Please design the fixed internal gear of a hip drive's planetary stage. Three planets run in it, each with 36 teeth of module 0.8, a 20° pressure angle and a profile shift of −0.3. They are 8 mm wide, and their centres lie on a 38.4 mm circle. The stage needs 84 teeth here.

The gear sits in an aluminium housing bored to 76 mm. One end rests on a shoulder, which is the datum, and 10.5 mm are free up to a grease shield. The planets run from 0.5 to 8.5 mm. Three M4 set screws at 120° come in through the housing, 4.5 mm from the shoulder.

At peak the gear holds 37 N m, in both directions, in grease. Four pieces a year.

The peak torque puts 37/(3 × 0.0336), about 370 N, on each mesh, or 58 MPa on 8 mm of face and module 0.8 before the tooth form factor. Internal teeth are thick at the root, so 42CrMo4 as sold, at about 30 HRC, should carry it; wear is to be tested. Leaving it unhardened avoids distortion in a thin ring and lets the teeth be cut on a gear shaper after turning; a broach of this size would not pay for four pieces a year.

The ring is 9 mm wide, which covers the planets with 0.5 mm over at each end. Outside it measures 75.96 mm, a slip fit for retaining compound. Three dimples, 1.5 mm deep, take the set screws' points, so the reversing torque does not rest on the bond alone. Behind the tooth roots 3.6 mm of steel remain, and 2.1 mm under the dimples. The teeth have the planets' −0.3 shift, which keeps the 19.2 mm centre distance.

The model, in CadQuery:

```python
"""Ring gear.

z counts from the end toward the grease shield; the chamfered end, at z = 9, rests on the housing's shoulder.
"""

import math
import cadquery as cq

MODULE = 0.8
RING_TEETH = 84
GEAR_SHIFT = 0.3
BACKLASH = 0.05
GEAR_W = 9
RING_D = 76
BOND = 0.02


def polar(r, angle):
    return r * math.cos(math.radians(angle)), r * math.sin(math.radians(angle))


def flank(module, teeth, shift, thinning, root, tip):
    """Radius and half angle of a 20 degree involute tooth, at the foot, middle and tip of its flank."""
    pressure = math.radians(20)
    base = module * teeth / 2 * math.cos(pressure)
    involute = lambda a: math.tan(a) - a
    half = (math.pi / 2 + 2 * shift * math.tan(pressure) - thinning / module) / teeth + involute(pressure)
    return [(r, math.degrees(half - involute(math.acos(base / r)))) for r in (root, 0.6 * root + 0.4 * tip, tip)]


def gear(module, teeth, shift, thinning, addendum=1, dedendum=1.25):
    """Outline of a spur gear with a tooth on the x axis."""
    root, tip = (module * (teeth / 2 + shift + h) for h in (-dedendum, addendum))
    (_, at_foot), (middle, at_middle), (_, at_tip) = flank(module, teeth, shift, thinning, root, tip)
    pitch = 360 / teeth
    sketch = cq.Workplane("XY").moveTo(*polar(root, -at_foot))
    for a in (k * pitch for k in range(teeth)):
        sketch = (
            sketch
            .threePointArc(polar(middle, a - at_middle), polar(tip, a - at_tip))
            .threePointArc(polar(tip, a), polar(tip, a + at_tip))
            .threePointArc(polar(middle, a + at_middle), polar(root, a + at_foot))
            .threePointArc(polar(root, a + pitch / 2), polar(root, a + pitch - at_foot))
        )
    return sketch.close()


RING_SCREWS = range(30, 360, 120)
RING_DIMPLE = 1.5
DIMPLE_D = 4.2
RING_BLANK = [(0, 0), (RING_D / 2 - BOND, 0), (RING_D / 2 - BOND, GEAR_W - 0.5), (RING_D / 2 - 0.5, GEAR_W), (0, GEAR_W)]
RING_TOOTH = dict(module=MODULE, teeth=RING_TEETH, shift=-GEAR_SHIFT, thinning=-BACKLASH, addendum=1.25, dedendum=0.9)

ring = cq.Workplane("XZ").polyline(RING_BLANK).close().revolve(360, (0, 0), (0, 1))
ring = ring.cut(gear(**RING_TOOTH).extrude(GEAR_W).rotate((0, 0, 0), (0, 0, 1), 180 / RING_TEETH))

dimple = (
    cq.Workplane("YZ", origin=(RING_D / 2 - RING_DIMPLE, 0, GEAR_W / 2))
    .circle(DIMPLE_D / 2)
    .extrude(RING_DIMPLE + 1)
)
for angle in RING_SCREWS:
    ring = ring.cut(dimple.rotate((0, 0, 0), (0, 0, 1), angle))

result = ring
```
